- Leads clean air from a robot vacuum's filter down and aft into its fan, and carries the fan.
- Datum: floor and body centre, y aft, mm.
- Filter opening: x ±42, z 28.5 to 68, in the bin's wall at y 54.5; a foam gasket between.
- Fan: 56 across, axis at (0, 96), z 41 to 66, inlet below. It stands in a rubber boot 60 across with its foot at z 39. A clamp on top, screwed at (±35, 96), presses it down with 50 N.
- Deck: flat and closed, z 22, with 1.4 of squeezed foam on it. Screw bosses, 6.4 across, at (±45.5, 85), tops at z 28.
- Neighbours: another duct from x -47.4, which ends at y 79 below z 55 and runs on aft above that; gear cases of radius 22.4 at (±68.5, 106); the shell's wall behind, at y 128.4; roof at z 80.8, from which the wall round the bin hangs down to z 73.8 over this duct.
- 10 kPa of vacuum inside. With the bin out, a 6 mm rod must not reach the fan. 50,000 a year.

The deck is closed and flat, so it can be the duct's floor. That leaves an open-bottomed ABS box with 2 mm walls, which moulds on one core from below; only the filter mouth needs a slide.

Behind the bin the box is tall, up to z 73, to take the whole 84 x 39.5 mm opening. Under the fan it drops to z 39, the foot of the boot. A rim 4 mm high and 60.2 mm inside centres the boot.

The opening under the fan is 32 mm wide. Four bars of 1.8 mm on a 7 mm pitch, with one across, leave slots of 5.2 mm, so the 6 mm rod stays out. About 560 of the opening's 804 mm² remain open.

Two posts rise to z 66 for the clamp's screws, so the 50 N closes within this piece and doesn't load the deck. Each post is only 0.4 mm from the rim, and a gap there would need a sliver of mould steel 4 mm high that is too thin to last. So a web 4 mm wide and 4 mm high joins each post to the rim; beside it the steel starts 1.3 mm thick and widens quickly. Hollow feet stand over the deck's two bosses and locate the duct before it is screwed down.

The part in FreeCAD (millimetres):

```python
"""Fan duct."""

import math
import FreeCAD as App
import Part
from FreeCAD import Vector

DRAFT = 0.6
ROOT_R = 1  # in the inside corners of walls and ribs
FLOOR_Z = 22
PILOT, CLEAR, BOSS_D = 2.3, 3.2, 6.4  # for 2.9 thread-forming screws
EAR_T = 2
FOOT_Z = FLOOR_Z + 6  # top of the short bosses that modules are screwed to
FILTER_X = 46
FILTER_Z = (24.5, 72)
FOAM_LEFT = 0.7
DUCT_SEAL_T = 2
BLOWER_Y = 96
BLOWER_D = 56
BLOWER_Z = (41, 66)
DUCT_Y, DUCT_X, DUCT_Z, DUCT_FOOT_Z = 57, 47, (39, 73), FLOOR_Z + FOAM_LEFT * DUCT_SEAL_T
EYE_D, GRILLE_BARS, GRILLE_PITCH, GRILLE_BAR_W = 32, 4, 7, 1.8  # the grille keeps fingers from the impeller while the bin is out
DUCT_EARS, CLAMP_POSTS = [(45.5, 85), (-45.5, 85)], [(35, BLOWER_Y), (-35, BLOWER_Y)]


def rect(x0, x1, y0, y1):
    x0, x1 = sorted((x0, x1))
    return [(x0, y0), (x1, y0), (x1, y1), (x0, y1)]


def boss(corners, z0, z1):
    """Extrudes a convex, anticlockwise polygon from z0 up to z1; it narrows on the way by the draft."""
    inset = (z1 - z0) * math.tan(math.radians(DRAFT))
    up = Vector(0, 0, 1)
    foot = [Vector(x, y, z0) for x, y in corners]
    top = []
    for before, corner, after in zip(foot[-1:] + foot[:-1], foot, foot[1:] + foot[:1]):
        a = up.cross((corner - before).normalize())
        b = up.cross((after - corner).normalize())
        top.append(corner + (a + b) * (inset / (1 + a.dot(b))) + up * (z1 - z0))
    sides = [[foot[i - 1], foot[i], top[i], top[i - 1]] for i in range(len(foot))]
    faces = [Part.Face(Part.makePolygon(ring + ring[:1])) for ring in [foot, top] + sides]
    return Part.makeSolid(Part.makeShell(faces))


def round_boss(d, centre, z0, z1, taper=DRAFT):
    """A round boss from z0 up to z1; with a negative taper it widens."""
    h = z1 - z0
    return Part.makeCone(d / 2, d / 2 - h * math.tan(math.radians(taper)), h, Vector(centre[0], centre[1], z0))


def roots(part, z):
    """The edges along which walls rise from the floor at z."""
    floor = [f for f in part.Faces if f.BoundBox.ZMin > z - 0.01 and f.BoundBox.ZMax < z + 0.01]
    walls = [e for f in part.Faces if f.BoundBox.Center.z > z + 0.01 for e in f.Edges]
    return [e for f in floor for e in f.Edges if any(e.isSame(w) for w in walls)]


def pilots(centres, z1, depth, pilot=PILOT):
    """The pilot holes, with their lead-ins, of screw bosses that end at z1."""
    floor = z1 - depth
    holes = []
    for x, y in centres:
        holes.append(Part.makeCone(pilot / 2 - depth * math.tan(math.radians(DRAFT)), pilot / 2, depth - 0.4, Vector(x, y, floor)))
        holes.append(Part.makeCone(pilot / 2, pilot / 2 + 0.4, 0.4, Vector(x, y, z1 - 0.4)))
    return holes


def filter_opening(y0, y1):
    x, z0, z1 = FILTER_X - 4, FILTER_Z[0] + 4, FILTER_Z[1] - 4
    box = Part.makeBox(2 * x, y1 - y0, z1 - z0, Vector(-x, y0, z0))
    return box.makeFillet(2, [e for e in box.Edges if e.BoundBox.YLength > 1])


DUCT_RIM_R = BLOWER_D / 2 + 4


def fan_duct_plan(inset=0):
    """The corners of the duct's plan, which the round rim completes."""
    x, r = DUCT_X - inset, DUCT_RIM_R - inset
    return [(-x, DUCT_Y + inset), (x, DUCT_Y + inset), (x, 72 - inset * 0.3), (r + 6, BLOWER_Y + 3 - inset / 2), (r - 4, BLOWER_Y + 11), (4 - r, BLOWER_Y + 11), (-r - 6, BLOWER_Y + 3 - inset / 2), (-x, 72 - inset * 0.3)]


def fan_duct_solid(inset):
    x, (low, high) = DUCT_X - inset, DUCT_Z
    centre = (0, BLOWER_Y)
    base = boss(fan_duct_plan(inset), DUCT_FOOT_Z, low - inset)
    base = base.fuse(round_boss(2 * (DUCT_RIM_R - inset), centre, DUCT_FOOT_Z, low - inset)).removeSplitter()
    tower = boss(rect(-x, x, DUCT_Y + inset, 71.5 - inset), DUCT_FOOT_Z, high - inset)
    tower = tower.cut(round_boss(2 * (DUCT_RIM_R - 1.5 + inset), centre, DUCT_FOOT_Z, high - inset, -DRAFT))
    if inset:
        tower = tower.makeFillet(ROOT_R, [e for e in tower.Edges if e.CenterOfMass.z > high - inset - 0.01])
    p = base.fuse(tower).removeSplitter()
    if inset:
        return p.makeFillet(ROOT_R, [e for e in p.Edges if abs(e.CenterOfMass.z - (low - inset)) < 0.01 and e.Length > 20 and e.CenterOfMass.y > 75])
    return p.makeFillet(0.6, roots(p, low))  # the blower's boot leaves room for no more


def grille_slots(z0, z1):
    """The blower's eye, less a row of bars and one across them."""
    h = z1 - z0
    eye = Part.makeCylinder(EYE_D / 2, h, Vector(0, BLOWER_Y, z0))
    bars = [Part.makeBox(EYE_D, GRILLE_BAR_W, h, Vector(-EYE_D / 2, BLOWER_Y - GRILLE_BAR_W / 2, z0))]
    for i in range(GRILLE_BARS):
        x = (i - (GRILLE_BARS - 1) / 2) * GRILLE_PITCH
        bars.append(Part.makeBox(GRILLE_BAR_W, EYE_D, h, Vector(x - GRILLE_BAR_W / 2, BLOWER_Y - EYE_D / 2, z0)))
    return eye.cut(bars)


low = DUCT_Z[0]
inside = fan_duct_solid(2)
p = fan_duct_solid(0).cut(inside)

rim = round_boss(BLOWER_D + 7.4, (0, BLOWER_Y), low, low + 4)
rim = rim.cut(round_boss(BLOWER_D + 4.2, (0, BLOWER_Y), low, low + 4, -DRAFT))
rim = rim.common(boss(rect(-40, 40, 74, 140), low, low + 4))
p = p.fuse(rim).removeSplitter()
p = p.cut(grille_slots(low - 2, low))
p = p.cut(filter_opening(DUCT_Y - 1, DUCT_Y + 2.7))

# they join the rim to the clamp's posts, where a gap would leave only 0.4 of mould steel
webs = [boss(rect(s * (BLOWER_D / 2 + 3), s * (CLAMP_POSTS[0][0] - 1.5), BLOWER_Y - 2, BLOWER_Y + 2), low, low + 4) for s in (1, -1)]
posts = [round_boss(5.8, c, low, BLOWER_Z[1]) for c in CLAMP_POSTS]
p = p.multiFuse(webs + posts).removeSplitter()
p = p.cut(pilots(CLAMP_POSTS, BLOWER_Z[1], 26))

# feet that stand over the chassis' bosses
p = p.multiFuse([round_boss(BOSS_D + 5.4, c, DUCT_FOOT_Z, FOOT_Z + EAR_T) for c in DUCT_EARS]).removeSplitter()
p = p.cut([round_boss(BOSS_D + 0.6, c, DUCT_FOOT_Z, FOOT_Z) for c in DUCT_EARS])
p = p.cut(inside)
p = p.cut([Part.makeCylinder(CLEAR / 2, EAR_T, Vector(x, y, FOOT_Z)) for x, y in DUCT_EARS])

result = p.removeSplitter()
Part.show(result)
```
